Two upright plates carry a breaker's spring mechanism, and this is the right one, with its inner face 29 mm from the middle; positions are (y back from the cover, z up from the floor) in mm. It holds a 62 mm bearing housing at (160, 330), 12 mm shafts at (86, 369), (45, 429) and (45, 359), 12 mm distance posts at (75, 195) and (222, 400), and a 22 mm spring anchor at (160, 545) that presses down with 2.6 kN, besides stops, spring posts, a coil and a switch; a gearbox lies on its outside from y 118 to 226, z 163 to 244, its shaft entering at (172, 223). It stands on a floor at z 161 and against a wall at y 255, with M8 bolts 52 mm from the middle; shafts must line up within 0.05 mm, indoors, 1,500 a year.

The plate is mostly a pattern of accurate holes, with two faces to bolt down. I cut it from 4.76 mm S235 and fold a foot and a rear flange from the same sheet, so nothing is welded that could pull the holes out of place.

Folding comes first. Then the large seats are bored, and a jig located in them guides the small ones, so that bends don't add to the shaft positions. The anchor's 2.6 kN on 22 x 4.76 mm is 25 MPa, so mild steel will do.

The foot ends at y 110, 8 mm short of the gearbox. Clinch nuts in foot and flange let the M8 bolts be driven from outside the case. The 12 mm seats have a 0.3 mm lead-in, so that shafts find them when the second plate goes on. A 70 x 60 mm window near the top lets a hook reach the springs between the plates. Three clearance holes clamp the plate for boring.

The part in FreeCAD (millimetres):

```python
"""Right side plate."""

import FreeCAD as App
import Part
from FreeCAD import Vector
from math import acos, asin, atan2, cos, degrees, dist, hypot, radians, sin, tan


def polar(radius, angle, centre=(0, 0)):
    return centre[0] + radius * cos(radians(angle)), centre[1] + radius * sin(radians(angle))


def heading(start, end):
    return degrees(atan2(end[1] - start[1], end[0] - start[0]))


def swung(point, angle, origin=(0, 0)):
    """A point of a lever that is pivoted at origin and turned by angle."""
    return polar(hypot(*point), heading((0, 0), point) + angle, origin)


def meet(a, reach_a, b, reach_b, side):
    """Where two links from a and b meet: left (1) or right (-1) of the line from a to b."""
    span = dist(a, b)
    return polar(reach_a, heading(a, b) + side * degrees(acos((reach_a**2 + span**2 - reach_b**2) / (2 * reach_a * span))), a)


def grid(us, vs):
    return [(u, v) for u in us for v in vs]


def both(size, middle=0):
    return middle - size, middle + size


def circle_of(diameter, count, start=0):
    return [polar(diameter / 2, start + 360 * k / count) for k in range(count)]


T_CASE = 3.04
T_PLATE = 4.76
PIN_LEAD = 0.3
CLEAR = {3: 3.4, 4: 4.5, 5: 5.5, 6: 6.6, 8: 9, 10: 11, 12: 13}
CLINCH = {4: (7.9, 2, 5.4, 0.9), 5: (8.7, 2, 6.4, 0.9), 6: (11, 4, 8.7, 0.9), 8: (12.7, 5.5, 10.5, 1.4), 10: (17.4, 7.5, 14, 2.2)}  # body, height, shank, shank length
PIN_D = 12
PIVOT_D = 8
POST_D = 4
RESET_SPAN = 42
LONG_RESET_SPAN = 55
BUTTON_Z = 394
CHARGE_HOLE = (118, 182)
TRUCK_TOP = 158
SWITCH_SCREWS = grid(both(14), [-9])
SWITCH_TRAVEL = 5
WALL = 255
FLOOR = TRUCK_TOP + T_CASE
PLATE_IN, PLATE_FRONT, PLATE_TOP, PLATE_FLANGE = 29, 26, 570, 64
PLATE_OUT = PLATE_IN + T_PLATE
PLATE_BOLT_X, PLATE_FOOT_Y, PLATE_BOLT_Z = 52, (46, 90), (200, 290, 430, 545)
PLATE_POSTS, PLATE_CLAMPS = [(75, 195), (222, 400)], [(110, 510), (225, 290), (100, 290)]
FOOT_BOLTS = grid([PLATE_BOLT_X], PLATE_FOOT_Y)
WALL_BOLTS = grid([PLATE_BOLT_X], PLATE_BOLT_Z)
MAIN = (320, 208)
MAIN_SWING = 12
DRIVE_ARM = 160
OPEN = -MAIN_SWING / 2
HOUSING_D = 62
HOUSING_SCREWS = circle_of(72, 4, 45)
CAM = (160, 330)
CAM_R = 58
ROLLER_R = 14
MAIN_LINK, GUIDE_LINK, LATCH, LATCH_ARM = 68, 135, (86, 369), 40
LEVER_PIN, LEVER_PIN_CLOSED = polar(DRIVE_ARM, 180 + OPEN, MAIN), polar(DRIVE_ARM, 180 - OPEN, MAIN)
KNEE, KNEE_CLOSED = [meet(CAM, CAM_R + ROLLER_R, pin, MAIN_LINK, 1) for pin in (LEVER_PIN, LEVER_PIN_CLOSED)]
LATCH_PIN, LATCH_PIN_SET = [meet(LATCH, LATCH_ARM, knee, GUIDE_LINK, -1) for knee in (KNEE, KNEE_CLOSED)]
TRIP_SWING = heading(LATCH, LATCH_PIN) - heading(LATCH, LATCH_PIN_SET)
PROP_AT = -82
PROP_TAIL = 68
PROP_TAIL_W = 14
PROP_STOP = swung((2 - PROP_TAIL, -(PROP_TAIL_W + PIVOT_D) / 2), PROP_AT, CAM)
RELEASE_Y = 45
RELEASE_ARM = 35
RELEASE_TURN = 16
RELEASE_W = 8
TRIP_SHAFT, CLOSE_SHAFT = (RELEASE_Y, BUTTON_Z + RELEASE_ARM), (RELEASE_Y, BUTTON_Z - RELEASE_ARM)
RELEASE_STOP = RELEASE_TURN + 1
BUFFER_D = 14
LATCH_OVERSHOOT = 2.5
STOP_PIN_HOLE = PIVOT_D + 0.1
TRIP_BUFFERS = [swung((side * (RELEASE_W + BUFFER_D) / 2, -reach), turn, TRIP_SHAFT) for side, reach, turn in ((-1, 20, 0), (1, RELEASE_ARM, RELEASE_STOP))]
CLOSE_BUFFERS = [(y, 2 * BUTTON_Z - z) for y, z in TRIP_BUFFERS]
TRIP_NOSE, CLOSE_NOSE = dist(LATCH, TRIP_SHAFT), dist(LATCH, CLOSE_SHAFT)
TRIP_FACE = heading(LATCH, TRIP_SHAFT) - degrees(asin(PIN_D / 2 / TRIP_NOSE)) + TRIP_SWING
CLOSE_FACE = heading(LATCH, CLOSE_SHAFT) + degrees(asin((PIN_D / 2 + 0.3) / CLOSE_NOSE))
CLOSE_LATCH_POST = polar(24, 80, LATCH)
CLOSE_LATCH_ANCHOR = polar(LONG_RESET_SPAN, 172, CLOSE_LATCH_POST)
NOSE_W = 10
LATCH_REST_D = 6
LATCH_REST = swung((30, NOSE_W + LATCH_REST_D / 2), CLOSE_FACE, LATCH)
LATCH_STOP = swung((35, BUFFER_D / 2), TRIP_FACE + LATCH_OVERSHOOT, LATCH)
CLOSE_POST = polar(17, -35, CLOSE_SHAFT)
CLOSE_ANCHOR = polar(RESET_SPAN, 18, CLOSE_POST)
CLOSE_PAWL, DOG_PIN = swung((-3, -RELEASE_ARM), 0, CLOSE_SHAFT), polar(RELEASE_ARM, -135, CLOSE_SHAFT)
CLOSE_PAWL_LIFT = 20
CLOSE_PAWL_EYE = (19, -7)
CLOSE_PAWL_ANGLE = heading(CLOSE_PAWL, DOG_PIN)
CLOSE_PAWL_POST = swung(CLOSE_PAWL_EYE, CLOSE_PAWL_ANGLE - CLOSE_PAWL_LIFT, CLOSE_PAWL)
CLOSE_PAWL_ANCHOR = polar(RESET_SPAN, -90, CLOSE_PAWL_POST)
COIL_Y = 53
COIL_SCREWS = grid((13, 29), [-22.5])
CLOSE_COIL = (COIL_Y, CLOSE_SHAFT[1] - RELEASE_ARM)
CRANK_SEAT_D = 22
ANCHOR = (CAM[0], 545)
LIFT_PIN = polar(63, 60.5, CAM)
WORM_MODULE = 2
WORM_STARTS = 2
WORM_D = 20
WORM_TEETH = 30
WORM_ANGLE = degrees(asin(WORM_STARTS * WORM_MODULE / WORM_D))
WORM_WHEEL_D = WORM_TEETH * WORM_MODULE / cos(radians(WORM_ANGLE))
WHEEL_MODULE, PINION_TEETH, WHEEL_TEETH = 2, 20, 88
COUNTER_Z = CHARGE_HOLE[1] + (WORM_D + WORM_WHEEL_D) / 2
COUNTER = (CAM[0] + ((WHEEL_MODULE * (PINION_TEETH + WHEEL_TEETH) / 2) ** 2 - (CAM[1] - COUNTER_Z) ** 2) ** 0.5, COUNTER_Z)
GEARBOX_Y = both(54, COUNTER[0])
GEARBOX_SCREWS = grid(both(48.5, COUNTER[0]), (182, 234))
COUNTER_HOLE = 26
SPRING_FLAG = (95, 256)
SPRING_FLAG_POST, SPRING_FLAG_ARM = (33, SPRING_FLAG[1]), 14
SPRING_FLAG_ANCHOR = polar(LONG_RESET_SPAN, -90, SPRING_FLAG_POST)
MOTOR_SWITCH = (60, SPRING_FLAG[1] - SPRING_FLAG_ARM / 2 - SWITCH_TRAVEL - 3)
X, Y, Z = Vector(1, 0, 0), Vector(0, 1, 0), Vector(0, 0, 1)


def outline(*corners):
    """A face within corners (x, y, z) or (x, y, z, radius)."""
    turns = []
    for before, corner, after in zip(corners[-1:] + corners[:-1], corners, corners[1:] + corners[:1]):
        point = Vector(*corner[:3])
        if len(corner) == 3:
            turns.append([point])
            continue
        back, on = (Vector(*before[:3]) - point).normalize(), (Vector(*after[:3]) - point).normalize()
        half = back.getAngle(on) / 2
        run, rise = corner[3] / tan(half), corner[3] / sin(half) - corner[3]
        turns.append([point + back * run, point + (back + on).normalize() * rise, point + on * run])
    edges = []
    for turn, following in zip(turns, turns[1:] + turns[:1]):
        if len(turn) == 3:
            edges.append(Part.Arc(*turn).toShape())
        if (following[0] - turn[-1]).Length > 1e-6:
            edges.append(Part.makeLine(turn[-1], following[0]))
    return Part.Face(Part.Wire(edges))


def drill(diameter, centres):
    """Cylinders along x through the plate, at centres (y, z)."""
    return [Part.makeCylinder(diameter / 2, T_PLATE + 2, Vector(PLATE_IN - 1, y, z), X) for y, z in centres]


def fit_bore(diameter, centre, lead):
    """A reamed or bored hole along x, with a lead-in at both mouths."""
    radius = diameter / 2
    return [
        *drill(diameter, [centre]),
        Part.makeCone(radius + lead, radius, lead, Vector(PLATE_IN, *centre), X),
        Part.makeCone(radius, radius + lead, lead, Vector(PLATE_OUT - lead, *centre), X),
    ]


foot, heel = FLOOR + 2 * T_PLATE, WALL - 2 * T_PLATE
bottom = foot + 2

web = outline(
    (PLATE_IN, PLATE_FRONT, bottom),
    (PLATE_IN, heel, bottom),
    (PLATE_IN, heel, PLATE_TOP),
    (PLATE_IN, CAM[0] - 30, PLATE_TOP, 10),
    (PLATE_IN, PLATE_FRONT, 485, 10),
).extrude(X * T_PLATE)

# the inside radius of both folds is one thickness
foot_flange = outline(
    (PLATE_IN, PLATE_FRONT, foot + 10),
    (PLATE_IN, PLATE_FRONT, FLOOR, 2 * T_PLATE),
    (PLATE_FLANGE, PLATE_FRONT, FLOOR),
    (PLATE_FLANGE, PLATE_FRONT, FLOOR + T_PLATE),
    (PLATE_OUT, PLATE_FRONT, FLOOR + T_PLATE, T_PLATE),
    (PLATE_OUT, PLATE_FRONT, foot + 10),
).extrude(Y * (GEARBOX_Y[0] - 8 - PLATE_FRONT))
wall_flange = outline(
    (PLATE_FLANGE, WALL, bottom),
    (PLATE_IN, WALL, bottom, 2 * T_PLATE),
    (PLATE_IN, heel - 10, bottom),
    (PLATE_OUT, heel - 10, bottom),
    (PLATE_OUT, WALL - T_PLATE, bottom, T_PLATE),
    (PLATE_FLANGE, WALL - T_PLATE, bottom),
).extrude(Z * (PLATE_TOP - bottom))

plate = web.fuse(foot_flange).fuse(wall_flange).removeSplitter()

holes = [Part.makeCylinder(CLINCH[8][2] / 2, T_PLATE + 2, Vector(x, y, FLOOR - 1), Z) for x, y in FOOT_BOLTS]
holes += [Part.makeCylinder(CLINCH[8][2] / 2, T_PLATE + 2, Vector(x, WALL - T_PLATE - 1, z), Y) for x, z in WALL_BOLTS]
holes += drill(HOUSING_D, [CAM])
holes += drill(5, [swung(at, 0, CAM) for at in HOUSING_SCREWS])
for at in (LATCH, TRIP_SHAFT, CLOSE_SHAFT, *PLATE_POSTS):
    holes += fit_bore(PIN_D, at, PIN_LEAD)
holes += drill(PIVOT_D, [LATCH_STOP, PROP_STOP])
holes += drill(STOP_PIN_HOLE, [*CLOSE_BUFFERS, LIFT_PIN])
holes += drill(CRANK_SEAT_D, [ANCHOR])
holes += drill(4, [swung(at, 0, CLOSE_COIL) for at in COIL_SCREWS])
(y0, y1), (z0, z1) = both(70 / 2, 190), both(60 / 2, 485)
holes.append(outline(*[(PLATE_IN - 1, y, z, 12) for y, z in ((y0, z0), (y1, z0), (y1, z1), (y0, z1))]).extrude(X * (T_PLATE + 2)))  # to hook the trip latch's spring
holes += drill(CLEAR[6], PLATE_CLAMPS)  # it is held here while its seats are bored

holes += drill(POST_D, [CLOSE_ANCHOR, CLOSE_PAWL_ANCHOR, CLOSE_LATCH_ANCHOR, SPRING_FLAG_ANCHOR])
holes += drill(LATCH_REST_D, [LATCH_REST])
holes += drill(6, [SPRING_FLAG])
holes += drill(4, [swung(at, 0, MOTOR_SWITCH) for at in SWITCH_SCREWS])
holes += drill(CLEAR[6], GEARBOX_SCREWS)
holes += drill(COUNTER_HOLE, [COUNTER])

result = plate.cut(holes).removeSplitter()
Part.show(result)
```
